A small quadrotor carries each motor on a round tube. This part joins the motor to the seat on that tube. Datum: the motor's axis, with y along the tube.

- Motor above: flat base 27.8 mm across, flange 4 mm thick with four through-tapped M3 holes at 45° to y, one pair 16 mm apart and the other 19 mm. The screws are M3 x 6, put in from below.
- The motor's shaft ends 0.3 mm above the base's face and must not rub.
- Seat below: flat top 24 x 46 mm, long side along y, with open pockets 6.2 mm wide under the screws and four through slots, 2.4 x 6 mm, at (±6.2, ±17.5).
- Tube: 10 mm diameter, its axis 6 mm below this part's underside.
- Loads: 8.2 N upward thrust, 0.18 N m about the axis.
- The motor must turn to any quarter, and come off the tube in the field without unscrewing anything.
- Four a year.

The plate must pass thrust and torque into the seat, yet let go quickly. Two 3.6 mm cable ties round the tube do that, so the plate needs slots for them: 2.4 x 6 mm, 35 mm apart along y, their inner edges 5 mm from the middle, so that each tie drops straight down the tube's flanks.

I mill it from 2 mm phenolic laminate, 32 x 48 mm with 6 mm corners, which covers motor and seat. Two millimetres leaves a 6 mm screw the full 4 mm of thread in the flange. It is also stiff enough: 8.2 N midway between the ties bends it with 8.2 x 35 / 4 = 72 N mm, about 4 MPa beside the centre hole.

The four screw slots are 3.4 mm wide and run radially from 8 to 9.5 mm, so either pair fits any corner and the motor can be turned by quarters. A 7 mm hole keeps the shaft's end free.

The model, in OpenSCAD:

```openscad
// Motor plate.

$fn = 96;

RAIL_D = 10;
PLATE_W = 32;
PLATE_L = 48;
PLATE_T = 2;
PLATE_R = 6;
// the 16 x 19 M3 pattern of 22-series outrunners
MOUNT_NEAR = 16;
MOUNT_FAR = 19;
MOUNT_SLOT = 3.4;
PLATE_EYE = 7;
TIE_SLOT_W = 2.4;
TIE_SLOT_L = 6;
PLATE_TIE_Y = 17.5;
PLATE_TIE_X = (RAIL_D + TIE_SLOT_W) / 2;

// Slot along x, sized by the distance between its end centres.
module slot(centers, width) {
    hull()
        for (x = [-centers / 2, centers / 2])
            translate([x, 0]) circle(d = width);
}

// Slots at the motor's four screws, and for the two ties.
module mount_slots(screw_slot) {
    for (a = [45 : 90 : 315])
        rotate(a)
            translate([(MOUNT_NEAR + MOUNT_FAR) / 4, 0])
                slot((MOUNT_FAR - MOUNT_NEAR) / 2, screw_slot);
    for (x = [-PLATE_TIE_X, PLATE_TIE_X], y = [-PLATE_TIE_Y, PLATE_TIE_Y])
        translate([x, y])
            rotate(90)
                slot(TIE_SLOT_L - TIE_SLOT_W, TIE_SLOT_W);
}

linear_extrude(PLATE_T)
    difference() {
        offset(r = PLATE_R)
            square([PLATE_W - 2 * PLATE_R, PLATE_L - 2 * PLATE_R], center = true);
        mount_slots(MOUNT_SLOT);
        circle(d = PLATE_EYE);
    }
```
